- Body of a sealed switchgear cabinet that hangs across the end of a rail car.
- Datum: the middle of its back; x across, y up, z out.
- Behind it: a beam face from y = -49 to 154, with M6 threads at x = ±430, y = 10 and 115.
- In it: a chassis plate, 760 x 294, on four M6 studs at x = ±297, y = ±135. Plate and devices reach 148 from the back, and weigh about 15 kg.
- Plates 4.76 thick close both ends, 920 apart outside; a flat frame for the lid closes the mouth.
- Room: 1084 across, but only 1040 in the first 19 from the beam, between two welded plates; y = -197 to 179, but only to 155 in the first 104 from the beam, under the roller carriers.
- An M6 earth stud is needed in the lower wall, at x = -370, z = 75.
- Dust, vibration. 24 a year.

Back, top and bottom are one sheet, folded into a trough. That leaves only two bends, and no seam along the top where dust and drips settle. The ends and the frame are welded on afterwards, so the lid's seal gets a flat seat of its own.

The trough is 910.5 long, to fit between the end plates. It is 304 high outside, which leaves 3 mm above and below the chassis plate. It is 170 deep, so the devices stay 22 inside its edge.

DC01 at 1.9 mm folds cleanly to an inner radius of 1.9 and carries 15 kg without ribs. The four 6.6 holes for the mounting screws all lie in the upper half, where the beam is behind them. Holes of 6 mm take the chassis studs and the earth stud.

The outline is laser-cut flat, folded, then drilled. It is powder-coated after welding, so the seams are covered too. The stud holes are plugged first, and a circle of 20 mm round the earth stud's hole is masked on both faces: the coat insulates, and the earth needs bare steel.

The part in CadQuery (millimetres):

```python
"""Cabinet."""

import cadquery as cq

CABINET_W = 920
CABINET_H = 304
CABINET_D = 170
CABINET_T = 1.9
CABINET_END_T = 4.76
INNER_W = CABINET_W - 2 * CABINET_END_T
CABINET_BOLTS = [(x, y) for x in (-430, 430) for y in (10, 115)]
CHASSIS_STUDS = [(x, y) for x in (-297, 297) for y in (-135, 135)]
WALL_EARTH = (-370, 75)

t, half = CABINET_T, CABINET_H / 2

inside = (
    cq.Workplane("XY", origin=(0, 0, t))
    .box(INNER_W, CABINET_H - 2 * t, CABINET_D - t, centered=(True, True, False))
    .edges("|X").edges("<Z").fillet(t)
)
earth_hole = (
    cq.Workplane("XZ", origin=(WALL_EARTH[0], -half, WALL_EARTH[1]))
    .circle(6 / 2)
    .extrude(-2 * t)
)

trough = (
    cq.Workplane("XY")
    .box(INNER_W, CABINET_H, CABINET_D, centered=(True, True, False))
    .edges("|X").edges("<Z").fillet(2 * t)
    .cut(inside)
    .pushPoints(CABINET_BOLTS).circle(3.3).cutBlind(t)
    .pushPoints(CHASSIS_STUDS).circle(3).cutBlind(t)
    .cut(earth_hole)
)

result = trough
```
